- Function: takes drive from a diesel's crank to its camshaft at half speed, and passes it on to the oil pump at crank speed, 3,000 rpm.
- Camshaft seat: 20.03 across and 13 long, against a 37 mm collar. A 6 mm wide key stands 2.5 above the seat.
- Crank gear: 30 teeth, module 2, 20 degrees, 13 wide, on 90 mm centres. Pump gear: the same data, also on 90 mm centres.
- At firing top dead centre a tooth of each mate points at this gear's axis. The crank gear then lies 120 degrees round from the key, the pump gear 180 degrees.
- Room along the shaft: 2 mm in front of the seat, 2.5 mm behind it.
- Peak torque comes from the injection cam: 1.15 kN x 13.7 mm = 16 N m.
- It runs in oil splash at about 100 °C.
- Yearly need: 3,000.

Half speed from a 30-tooth gear takes 60 teeth, and module 2 then gives the 90 mm centres. The pitch circle is 120 mm. Each tooth is 0.12 thinner than half the pitch, so that the mesh has play.

The gear is C45, hobbed from a forged blank, with induction-hardened teeth. At the pitch circle 16 N m is 267 N. With a form factor of 0.42 the tooth root sees 267 / (13 x 2 x 0.42) = 24 MPa.

- **Web:** the forging has a hollow 3.5 deep in each side, which leaves a 6 mm web. This takes about 0.37 kg out of a 1.12 kg disc. Hub and rim keep the full 13 mm, for the seat and the teeth.
- **Hub:** 38 across, so it covers the shaft's collar.
- **Bore:** ground to 20, which is 0.03 tight on the seat. The keyway clears the key's top by 0.4.
- **Timing:** the keyway is centred on a tooth space. Both mates lie whole pitches from it, 20 and 30, so they meet spaces too. But all 60 spaces look alike, and one tooth out shifts valves and injection by 6 degrees of cam, 12 of crank. So a punched dot, 2 across and 0.5 deep, marks the space that takes the crank gear's tooth at firing top dead centre. It is on the rim's rear face, 54 from the axis and, seen from behind, 120 degrees anticlockwise from the keyway. This leaves 1.9 to the hollow and 2.5 to the tooth roots. It is punched after hobbing and before hardening. The crank gear's tooth that meets this space needs a dot too: its designer is asked for one 1.5 across on the tooth's rear face, 28 from that gear's axis and, seen from behind, 60 degrees clockwise from its keyway. The camshaft goes in with the two dots facing each other.

The part in build123d (millimetres):

```python
"""Cam gear."""

from math import acos, cos, degrees, radians, sin, tan
from build123d import *

GEAR_M = 2
CAM_ANGLE = 30
ROOT_FILLET = 0.3  # of the module
TIMING_TEETH = 30
GEAR_W = 13
ADD = Mode.ADD
CUT = Mode.SUBTRACT


def polar(r, angle, about=(0, 0)):
    return about[0] + r * cos(radians(angle)), about[1] + r * sin(radians(angle))


def corners(w, h, about=(0, 0)):
    return [(about[0] + i * w / 2, about[1] + j * h / 2) for i, j in ((1, -1), (1, 1), (-1, 1), (-1, -1))]


def disc(d, about=(0, 0), bore=0):
    circle = lambda size: Wire.make_circle(size / 2, Plane(origin=about))
    return Face(circle(d), [circle(bore)] if bore else [])


def joined(arcs):
    """The face inside a chain of arcs (start, middle, end) and points, with straight lines between them."""
    edges = []
    for arc, following in zip(arcs, arcs[1:] + arcs[:1]):
        if len(arc) > 1:
            edges.append(Edge.make_three_point_arc(*arc) if len(arc) == 3 else Edge.make_line(*arc))
        if (Vector(arc[-1]) - Vector(following[0])).length > 1e-6:
            edges.append(Edge.make_line(arc[-1], following[0]))
    face = Face(Wire(edges))
    return face if face.normal_at().Z > 0 else -face


def corner_arc(before, corner, after, r):
    a, b = (before - corner).normalized(), (after - corner).normalized()
    half = acos(a.dot(b)) / 2
    return corner + a * (r / tan(half)), corner + (a + b).normalized() * (r / sin(half) - r), corner + b * (r / tan(half))


def corner_cut(before, corner, after, size):
    if size > 0:
        return corner_arc(before, corner, after, size)
    return [corner - (p - corner).normalized() * size for p in (before, after)] if size else [corner]


def corner_cuts(points):
    p = [Vector(q[0], q[1]) for q in points]
    return [corner_cut(p[k - 1], p[k], p[(k + 1) % len(p)], sum(q[2:])) for k, q in enumerate(points)]


def outline(*points):
    """A polygon; a third number rounds that corner, or chamfers it if negative."""
    return joined(corner_cuts(points))


def oblong(w, h, r=0, about=(0, 0)):
    return outline(*[(*p, r) for p in corners(w, h, about)])


def span(u0, u1, v0, v1, r=0):
    return oblong(abs(u1 - u0), abs(v1 - v0), r, ((u0 + u1) / 2, (v0 + v1) / 2))


def gear(module, teeth, first=0, shift=0, backlash=0.12):
    """Involute teeth of 20 degrees with rounded roots, one of them centred on the angle first."""
    pitch = module * teeth / 2
    base, tip, root = pitch * cos(radians(20)), pitch + module * (1 + shift), pitch - module * (1.25 - shift)
    involute = lambda r: degrees(tan(acos(base / r)) - acos(base / r))
    half = lambda r: 90 / teeth + degrees((shift * module * tan(radians(20)) - backlash / 2) / pitch) + involute(pitch) - involute(r)
    low = max(base, root + ROOT_FILLET * module)
    flank, arcs = (low, low + 0.4 * (tip - low), tip), []
    for k in range(teeth):
        a = first + 360 * k / teeth
        for s in (-1, 1):
            side = [polar(r, a + s * half(r)) for r in flank]
            foot = corner_arc(Vector(polar(root, a + s * 180 / teeth)), Vector(polar(root, a + s * half(max(base, root)))), Vector(side[0]), ROOT_FILLET * module)
            arcs += [run[::-s] for run in [foot, side][::-s]]
    return joined(arcs)


def pad(plane, faces, start, end, mode=ADD):
    faces = faces if isinstance(faces, list) else [faces]
    add([Solid.extrude(plane.offset(start) * face, plane.z_dir * (end - start)) for face in faces], mode=mode)


def along_x(faces, start, end, mode=ADD):
    """Extrudes a sketch in (y, z)."""
    pad(Plane.YZ, faces, start, end, mode)


def turned(profile, plane=Plane.XY, mode=ADD):
    """Revolves a profile of (radius, height) about the plane's normal."""
    add(plane * Solid.revolve(Plane.XZ * outline(*profile), 360, Axis.Z), mode=mode)


KEY_W = 6
SHAFT_SEAT_D = 20


def keyed_bore(d, rough=None):
    return (disc(rough or d) + span(-KEY_W / 2, KEY_W / 2, 0, d / 2 + 2.9, 0.5)).face()


def gear_hollows(teeth):
    """The forged hollows on both sides of a gear's web."""
    hub, rim = SHAFT_SEAT_D / 2 + 9, GEAR_M * teeth / 2 - 9
    for face, s in ((0, 1), (GEAR_W, -1)):
        turned([(hub - 0.5, face - 2 * s), (hub + 0.6, face + 3.5 * s, 3), (rim - 0.6, face + 3.5 * s, 3), (rim + 0.5, face - 2 * s)], Plane.YZ, CUT)


teeth = 2 * TIMING_TEETH
first = CAM_ANGLE + 180 + 90 / TIMING_TEETH
bore = keyed_bore(SHAFT_SEAT_D)
forged = True
mark = disc(2, polar(54, CAM_ANGLE + 180))  # punched at the space that takes the crank gear's tooth at firing top dead centre

with BuildPart() as wheel:
    along_x(gear(GEAR_M, teeth, first), 0, GEAR_W)
    along_x(bore, 0, GEAR_W, CUT)
    if forged:
        gear_hollows(teeth)
    along_x(mark, GEAR_W - 0.5, GEAR_W, CUT)

result = wheel.part
```
